Two plates, 40 mm apart, form the sides of a grease-filled gear case at a helicopter's tail, 1.1 m behind the mast, where every gram upsets the balance. From the tail shaft's axis on the inner face, each holds a bearing 6 × 13 × 5, fitted from inside and flush with that face; M3 screws fix it to a clamp at 47 mm forward, 9.5 mm above and below, and to a spacer 17 mm behind. A cover 28.6 mm high closes the gap between the plates from 23 mm behind the shaft to the clamp, which ends 54 mm ahead of it. On the outside of one plate, a control crank's bracket is held by two M3 screws at 37 mm forward, 8 mm above and below, and a stalled servo loads it with 195 N.

The bearing sets the thickness: 5 mm of seat and a 1 mm lip to stop it make a 6 mm plate. The same 6 mm gives the bracket's screws full-depth M3 threads, so the stalled servo's load needs no nuts inside the grease.

Between bearing and bracket the plate has little to do. A pocket 23.5 × 23 mm, 4.5 deep, takes out about 6.5 g. It is milled from the inner side and keeps a 1.5 mm floor, because a window would let the grease out. Three millimetres of metal remain between the pocket and the bearing's seat.

The outline follows the cover, 28.6 mm high and narrowing round the rear spacer, so the case closes all round its edge. It is symmetric about the shaft's level, so one part serves on both sides. On the plate without the bracket, its two M3 holes would stay open, right through into the grease, which would leak out. So two M3 × 3 set screws with thread locker, 0.2 g together, are driven in flush from outside and shut them before the case is filled. It is milled from 6061 from the inner face, with the seat bored in the same set-up.

The part in build123d (millimetres):

```python
"""Tail plate. Its origin is on the tail shaft, on its inner face."""

from build123d import *

TAIL_X = -1112
CLEAR = {2: 2.4, 2.5: 2.9, 3: 3.4, 4: 4.5, 5: 5.5}
LEAD_IN = 0.3
SEAT = 0.03  # play of a ring that is set with retaining compound
BEARINGS = {"6900": (10, 22, 6, 13.8), "30/8": (8, 22, 11, 11.5), "688": (8, 16, 5, 10.6), "686": (6, 13, 5, 8.2),
            "6704": (20, 27, 4, 22.2), "MR148": (8, 14, 4, 10), "MR105": (5, 10, 4, 6.6)}
CASE_X = -1065
CASE_L = 14
CASE_PLATE = 6
CASE_SCREWS = 9.5
CASE_SPACER = -17
CRANK_OUT = 27
BRACKET_SCREW = (10, 8)
X, Y, Z = Vector(1, 0, 0), Vector(0, 1, 0), Vector(0, 0, 1)
ON = (Align.CENTER, Align.CENTER, Align.MIN)
CUT = Mode.SUBTRACT


def plane(origin, z=Z, x=None):
    z = Vector(z).normalized()
    x = Vector(x) if x is not None else Y if abs(z.X) > 0.9 else X
    return Plane(Vector(origin), x_dir=x - z * x.dot(z), z_dir=z)


def peg(start, way, d, length, mode=Mode.ADD):
    with Locations(plane(start, way)):
        Cylinder(d / 2, length, align=ON, mode=mode)


def hole(start, way, d, depth):
    peg(start, way, d, depth, CUT)


def window(x0, y0, x1, y1, r=0, mode=Mode.ADD):
    with Locations(((x0 + x1) / 2, (y0 + y1) / 2)):
        if r:
            RectangleRounded(abs(x1 - x0), abs(y1 - y0), r, mode=mode)
        else:
            Rectangle(abs(x1 - x0), abs(y1 - y0), mode=mode)


def discs(centres, d, mode=Mode.ADD):
    with Locations(*centres):
        Circle(d / 2, mode=mode)


def outline(points, mode=Mode.ADD):
    turning = sum(a[0] * b[1] - a[1] * b[0] for a, b in zip(points, [*points[1:], points[0]]))
    Polygon(*(points if turning > 0 else points[::-1]), align=None, mode=mode)


def bearing_seat(x, z, way, name, depth=None, lip=10):
    bore, outside, width, inner = BEARINGS[name]
    depth = depth or width
    hole((x, 0, z), way, outside + SEAT, depth)
    hole((x, 0, z), way, outside - 2.5, depth + lip)
    with Locations(plane((x, 0, z), way)):
        Cone((outside + SEAT) / 2 + LEAD_IN, (outside + SEAT) / 2, LEAD_IN, align=ON, mode=CUT)


COVER_HALF = 14.3


def case_outline(front):
    """The gear case from the side, about the tail shaft."""
    with BuildSketch() as plan:
        outline([(front, -COVER_HALF), (front, COVER_HALF), (-6, COVER_HALF), (CASE_SPACER - 6, 6), (CASE_SPACER - 6, -6), (-6, -COVER_HALF)])
        fillet([corner for corner in plan.vertices() if corner.X < 0], 5)
    return plan.sketch


front = CASE_X - TAIL_X
with BuildPart() as plate:
    with BuildSketch():
        add(case_outline(front + CASE_L / 2))
        discs([(front, CASE_SCREWS), (front, -CASE_SCREWS), (CASE_SPACER, 0)], CLEAR[3], CUT)
        discs([(CRANK_OUT + BRACKET_SCREW[0], side * BRACKET_SCREW[1]) for side in (1, -1)], 3, CUT)  # M3; set screws shut them on the plate without the bracket
    extrude(amount=CASE_PLATE)
    with BuildSketch():
        window(9.5, -11.5, CRANK_OUT + 6, 11.5, 3)
    extrude(amount=CASE_PLATE - 1.5, mode=CUT)
    bearing_seat(0, 0, Z, "686")

result = plate.part
```
